A photo printer (203 mm wide, 238 mm deep, 5.9 kg, M4 threads in its base at 150 x 180 mm about the middle) rides on this piece and is drawn 200 mm out of the back of an indoor robot by hand. Measured from the middle of the printer's underside, two drawer slides present their faces 103.7 mm to each side, with M4 threads 16 mm down, 91 mm ahead and 89 mm behind, and the way out is an opening 234 mm wide whose sill lies 39 mm down; in its middle a door stop 140 mm wide stands up to 33.5 mm down. A hand may lean on it with 200 N, even at its rear edge; we need 200 a year.

A floor with two sides turned down does the whole job, so this is a channel of 2 mm mild steel, laser-cut, bent and powder-coated. It is 207.4 mm wide outside, which puts its sides flat against the slides.

The sides reach 29.5 mm down. That takes in the slide screws at 16 mm and still passes the sill by 9.5 mm, to either side of the door stop. The floor is 242 mm long, 2 mm past the printer at each end, and 4.5 mm holes take the M4 screws.

At the back the sheet runs on and turns down 20 mm over a width of 120 mm, as a grip for the hand. That lip ends 129 mm behind the middle. With 200 N on it, the two rear slide screws carry 200 x (129 + 91) / 180 = 244 N, or 122 N each, besides their share of the printer.

CAD program (OpenSCAD, mm):

```openscad
// Printer tray.

$fn = 96;
eps = 0.01;

POST = 20;
POST_X = 125;
INSIDE = 2 * POST_X - POST;  // between the coated posts
SIDE_PLAY = 0.3;             // what goes in there has this play a side
SHEET = 2;                   // this tray, shelves and brackets
PRINTER = [203, 238, 197];
PRINTER_Y = 71;
PRINTER_Z = 420;
PRINTER_BOLTS = [150, 180];
SLIDE_Z = 404;
SLIDE_T = 11;
SLIDE_H = 27;
TRAY_BOLTS = [-20, 160];
SLIDE_ROOM = SLIDE_T + SIDE_PLAY;  // the side room that a slide's maker asks for
PULL_LIP = [120, 20];              // the tray's grip

half = PRINTER[1] / 2 + 2;
low = SLIDE_Z - SLIDE_H / 2 - PRINTER_Z;
width = INSIDE - 2 * SLIDE_ROOM;
lip_end = half + 7 + SHEET / 2;

// Cylinders from z0 to z1 over points of a plane.
module barrel(d, z0, z1, at) {
    for (p = at)
        translate([p[0], p[1], z0])
            cylinder(d = d, h = z1 - z0);
}

// The section of a sheet bent round a rectangle from x0 to x1, its outer face
// at y = 0, with an inside radius of one thickness.
module bent(x0, x1, depth, t) {
    module core()
        translate([x0 + 2 * t, -depth + 2 * t])
            square([x1 - x0 - 4 * t, depth - 4 * t]);

    difference() {
        offset(r = 2 * t) core();
        offset(r = t) core();
    }
}

// The flanges' outline, with its lower corners rounded.
module cheek(r = 5) {
    hull() {
        translate([-half, -SHEET])
            square([2 * half, SHEET + 1]);
        for (side = [-1, 1])
            translate([side * (half - r), low + r])
                circle(r);
    }
}

// A sheet with two flanges. Its outer face lies at z = 0.
module channel() {
    intersection() {
        rotate([90, 0, 0])
            linear_extrude(2 * half + 2, center = true)
                bent(-width / 2, width / 2, -2 * low, SHEET);
        rotate([90, 0, 90])
            linear_extrude(width + 2, center = true)
                cheek();
    }
}

module pull_lip() {
    rotate([90, 0, 90])
        linear_extrude(PULL_LIP[0], center = true)
            intersection() {
                bent(0, lip_end, 2 * PULL_LIP[1], SHEET);
                translate([half - 5, -PULL_LIP[1]])
                    square([lip_end - half + 6, PULL_LIP[1] + 1]);
            }
}

// drawn out by the lip at its back
difference() {
    union() {
        channel();
        pull_lip();
    }
    rotate([90, 0, 90])
        barrel(4.5, -INSIDE, INSIDE,
               [for (y = TRAY_BOLTS) [y - PRINTER_Y, SLIDE_Z - PRINTER_Z]]);
    barrel(4.5, -SHEET - eps, eps,
           [for (x = [1, -1], y = [1, -1]) [x * PRINTER_BOLTS[0] / 2, y * PRINTER_BOLTS[1] / 2]]);
}
```
